The front of a pump head needs a printed face that also hides two screws. Positions are from the shaft axis.

- Wall face: x -43 to 43, y -35.5 to 26, edges rounded 0.7 mm. Its lower right is cut away through (8, -35.5), (8, -24.5), (27, -24.5), (43, -8).
- The wall has a recess 0.25 mm deep for it. Nothing may stand proud, because the adapter plate of a second head can seat here.
- Leave open: 17 mm shaft hole; 4.2 mm peg holes at (±18.5, 0); 5 mm threaded inserts at (±31.75, -12.7).
- Keep clear of a latch bar from x 37 outward, y -4.6 to 1.6.
- Cover: 6 mm screw recesses at (-36.5, -2) and (2, -29).
- Wiped daily with 70% ethanol.
- Quantity: 3,000 a year.

A flat printed film does the job, so I use self-adhesive PET, 0.25 mm thick to lie flush in the recess. It is cut with a steel-rule die, which is cheap and handles the stepped outline in one stroke.

The outline follows the wall about 3 mm inside its left, top and bottom edges, away from the rounding. At the left it reaches x -40, which just covers the screw recess ending at -39.5. At the bottom it runs to x 5.7, past the other recess at 5.0.

The lower right edge slopes past the right insert, 3.7 mm from its centre, so no hole is needed there. A notch back to x 33.8 clears the latch bar.

The openings are larger than what they clear: 24 mm at the shaft, 7 mm at the pegs and 8 mm at the left insert. The narrowest web, between shaft and peg openings, is 3 mm, enough to survive cutting and peeling.

The part in OpenSCAD (millimetres):

```openscad
// Label.

$fn = 96;

eps = 0.01;

function pair(x, y) = [[-x, y], [x, y]];

MOUNTS = pair(31.75, -12.7);
PEGS = pair(18.5, 0);
LABEL_OUTLINE = [[-40, 23, 0.6], [-40, -32.5, 1.5], [5.7, -32.5, 0.6], [5.7, -22, 3], [18, -22, 0.6], [33.8, -5, 0.6], [33.8, 4, 0.6], [39.5, 4, 0.6], [39.5, 23, 2]];
LABEL_T = 0.25;
LABEL_RINGS = [[[0, 0], 24], [PEGS[0], 7], [PEGS[1], 7], [MOUNTS[0], 8]];

function xy(c) = [c[0], c[1]];
function unit(v) = v / norm(v);

// The arc of radius r that rounds corner p, between its neighbours a and b.
function corner_arc(a, p, b, r, steps = $fn / 4) =
    let (
        u = unit(a - p),
        v = unit(b - p),
        half = acos(u * v) / 2,
        centre = p + unit(u + v) * r / sin(half),
        start = p + u * r / tan(half) - centre,
        from = atan2(start[1], start[0]),
        sweep = sign(cross(p - a, b - p)) * (180 - 2 * half)
    )
    [for (i = [0:steps])
        let (angle = from + sweep * i / steps)
        centre + r * [cos(angle), sin(angle)]];

// A face from corners [x, y, radius].
module outline(corners) {
    n = len(corners);
    polygon([
        for (i = [0:n - 1])
            each corner_arc(
                xy(corners[(i + n - 1) % n]),
                xy(corners[i]),
                xy(corners[(i + 1) % n]),
                corners[i][2]
            )
    ]);
}

module label() {
    difference() {
        linear_extrude(LABEL_T) outline(LABEL_OUTLINE);
        for (ring = LABEL_RINGS)
            translate([ring[0][0], ring[0][1], -eps])
                cylinder(d = ring[1], h = LABEL_T + 2 * eps);
    }
}

label();
```
